Six posts hold a quadcopter's top plate 20 mm above its deck, so 12,000 are needed a year. An M3 screw enters each end on the post's axis, up to 8 mm deep from below and 6 mm from above, and on four of the six a plastic side panel snaps on with sprung fingers of 4.9 mm bore that must stay slightly spread. The battery and load on the top plate press down with up to 60 N in a full-power climb, which these posts share with two others at the tail.

The fingers' bore settles the outside: at 5 mm diameter the post keeps them spread by 0.1 mm. A plain round post is turned from 6061-T6 bar and anodised.

The length is the plate gap, 20 mm. A 2.5 mm hole runs right through, and M3 threads go in 9 mm from each end, which covers the deepest screw at 8 mm. The two screws take up 14 mm of the 20 at most, so they cannot meet.

Strength is no issue. The thinnest section is at the end faces, where the chamfer leaves 4.4 mm round the 3 mm thread: π/4 × (4.4² - 3²) = 8.1 mm², so even the whole 60 N on one post gives under 8 MPa. Chamfers of 0.3 mm break the end edges.

CAD program (CadQuery, mm):

```python
"""Standoff."""

import cadquery as cq

GAP = 20
M3 = 3
POST_D, POST_THREAD, POST_CORE_D, POST_CHAMFER = 5, 9, 2.5, 0.3
length = GAP

post = (
    cq.Workplane("XY")
    .circle(POST_D / 2)
    .extrude(length)
    .edges("%CIRCLE")
    .chamfer(POST_CHAMFER)
    .faces(">Z")
    .workplane()
    .hole(POST_CORE_D)
    .faces(">Z")
    .workplane()
    .hole(M3, POST_THREAD)
    .faces("<Z")
    .workplane()
    .hole(M3, POST_THREAD)
)

result = post
```
